Each side case of a three-case wardrobe needs a floor-level front that its posts stand on, and one piece should serve left and right: 300 a year. Taking distances out from the wardrobe's centreline and back from the door faces, the case's two side boards fill 404 to 422 and 982 to 1,000 mm from 39 mm back, and its bottom board starts 45 mm back with its upper face 60 mm above the floor; a drawer front begins 63 mm up, the inner post reaches 20 mm forward and the outer one 18 mm, and an 8 mm trim piece runs back along the outer side from 39 mm. The case is pushed sideways against the centre one, whose side board ends at 404 mm and whose plinth ends at 385.9 mm, and thin boards can bring the two 1.9 mm closer.

The piece is 60 mm high, level with the bottom board and 3 mm below the drawer. It is mahogany, 73 mm from front to back: 45 mm to reach the bottom board, and 28 mm forward, which carries the posts and leaves a step of 8 mm in front of the inner one and 10 mm in front of the outer.

In front it starts at 388.5 mm, 2.6 mm from the centre plinth, so 0.7 mm remains with the thinnest boards. Behind the door faces it is cut back to 405 mm, 1 mm outside the joint, so the side boards always meet first when the cases are bolted up.

Rebates 6 mm deep at both ends go over the side boards' front edges. The outer one runs on to 1,008 mm, where the trim piece butts against it. The space between the boards is 560 mm, and with just as much wood between the rebates, a length sawn slightly long wouldn't seat. So each rebate reaches 0.2 mm further in than its board, to 422.2 and 981.8 mm, which leaves 559.6 mm.

Nothing differs between top and bottom, so the same length turned over fits the other case.

The part in FreeCAD (millimetres):

```python
"""Side plinth. z = 0 is at its mid-height, 30 mm above the floor."""

import FreeCAD as App
import Part
from FreeCAD import Vector

WIDTH, CENTRE_BAY = 2000, 754
PLY = 18
END_PLAY = 0.4  # taken off the wood that goes between the side boards
PANEL_PLAY = 1
SEAM_PLAY = 2.5  # between the trim of two cases: two sheets of 17.06, the thinnest of EN 315, close it by 1.9
PLINTH = 60
INNER_POST, POST_FLAT = 50, 5  # the flat lies beside the half-round nose
POST_BACK, POST_GROOVE, POST_LIP = 45, 6, 9
TRIM = 8  # the plinth stands so far beyond the inner post in front, and beyond the outer side board
HALF = WIDTH / 2
POST_X = CENTRE_BAY / 2
INNER_NOSE = INNER_POST / 2 - POST_FLAT
WALL_X = POST_X + POST_LIP
SEAM_X, SPLIT_X = WALL_X + SEAM_PLAY, WALL_X + PLY  # where the cases meet: in plinth and moulding, and behind them
UPRIGHT_Y = POST_BACK - POST_GROOVE
TRIM_Y = -INNER_NOSE - TRIM


def side_trim(z):
    """A right-hand length; it laps the centre case, and is rebated for its own uprights."""
    outline = [
        (SEAM_X, TRIM_Y),
        (HALF + TRIM, TRIM_Y),
        (HALF + TRIM, UPRIGHT_Y),
        (HALF - PLY - END_PLAY / 2, UPRIGHT_Y),
        (HALF - PLY - END_PLAY / 2, POST_BACK),
        (SPLIT_X + PLY + END_PLAY / 2, POST_BACK),
        (SPLIT_X + PLY + END_PLAY / 2, UPRIGHT_Y),
        (SPLIT_X + PANEL_PLAY, UPRIGHT_Y),
        (SPLIT_X + PANEL_PLAY, 0),
        (SEAM_X, 0),
    ]
    points = [Vector(x, y, -z / 2) for x, y in outline]
    wire = Part.makePolygon(points + [points[0]])
    return Part.Face(wire).extrude(Vector(0, 0, z))


result = side_trim(PLINTH)
Part.show(result)
```
